An angle sensor in a prosthetic knee must follow the thigh through 120 degrees with less than 1 degree of lost motion, and this part links the two. The sensor's 4 mm shaft lies on the knee axis; above its shoulder, 5.2 mm in diameter, stands a D end 0.7 mm long, its flat 1.5 mm from the centre and facing the thigh's drive pin, with an M2 thread in the end. That pin is 2.5 mm thick, parallel to the shaft at radius 31 mm, and ends 0.9 mm above the shoulder; the pocket around them reaches radius 32.6 mm, from 0.3 mm below the shoulder to a cover 1.2 mm above it at the pin, and sees damp and sweat on 1,500 knees a year.

Only 1.5 mm of height is free at the pin, and the load is just the sensor's own friction, so a flat arm will do. It is laser-cut from 0.8 mm 304 stainless, which needs no coating against sweat.

The thickness is 0.1 mm more than the D end, so a screw and washer clamp the arm on the shoulder instead of bottoming on the shaft. The D hole is cut small and broached to 0.015 mm of play all round, closer than a laser edge.

At the tip an open slot, 2.75 mm wide, takes the 2.5 mm pin. Its 0.25 mm of play at radius 31 is 0.46 degrees. Being open, the slot also forgives a small error in the pin's radius. The arm ends 32 mm from the axis, inside the pocket, and tapers from 8.5 mm wide at the hub to 4.8 at the tip.

CAD program (FreeCAD, mm):

```python
"""Sensor arm."""

import math

import FreeCAD as App
import Part
from FreeCAD import Vector

DRIVE_PIN_R = 31
DRIVE_PIN_D = 2.5
SENSOR_SHAFT = 4
SENSOR_FLAT = 1.5
ARM_T = 0.8
ARM_PLAY = 0.015


def rounded(corners, amount):
    """A plate on a polygon of (x, y, corner radius)."""
    points = [Vector(x, y, 0) for x, y, _ in corners]
    plate = Part.Face(Part.makePolygon(points + points[:1])).extrude(Vector(0, 0, amount))
    for x, y, radius in corners:
        if radius:
            middle = Vector(x, y, amount / 2)
            edge = min(plate.Edges, key=lambda e: e.CenterOfMass.distanceToPoint(middle))
            plate = plate.makeFillet(radius, [edge])
    return plate


def d_section(play=0):
    r = SENSOR_SHAFT / 2 + play
    x = SENSOR_FLAT + play
    y = math.sqrt(r**2 - x**2)
    low, high = Vector(x, -y, 0), Vector(x, y, 0)
    arc = Part.Arc(high, Vector(-r, 0, 0), low).toShape()
    flat = Part.LineSegment(low, high).toShape()
    return Part.Face(Part.Wire([arc, flat]))


def drive_slot():
    r = (DRIVE_PIN_D + 0.25) / 2
    x1 = DRIVE_PIN_R + 1 - 3 / 2
    x2 = DRIVE_PIN_R + 1 + 3 / 2
    a, b = Vector(x1, r, 0), Vector(x1, -r, 0)
    c, d = Vector(x2, -r, 0), Vector(x2, r, 0)
    return Part.Face(Part.Wire([
        Part.Arc(a, Vector(x1 - r, 0, 0), b).toShape(),
        Part.LineSegment(b, c).toShape(),
        Part.LineSegment(c, d).toShape(),
        Part.LineSegment(d, a).toShape(),
    ]))


amount = ARM_T

part = rounded(
    [(-4.5, -4.5, 4), (DRIVE_PIN_R + 1, -2.4, 0.6), (DRIVE_PIN_R + 1, 2.4, 0.6), (-4.5, 4.5, 4)],
    amount,
)
part = part.cut(drive_slot().extrude(Vector(0, 0, amount)))  # open slot for the thigh's drive pin
part = part.cut(d_section(ARM_PLAY).extrude(Vector(0, 0, amount)))

result = part
Part.show(result)
```
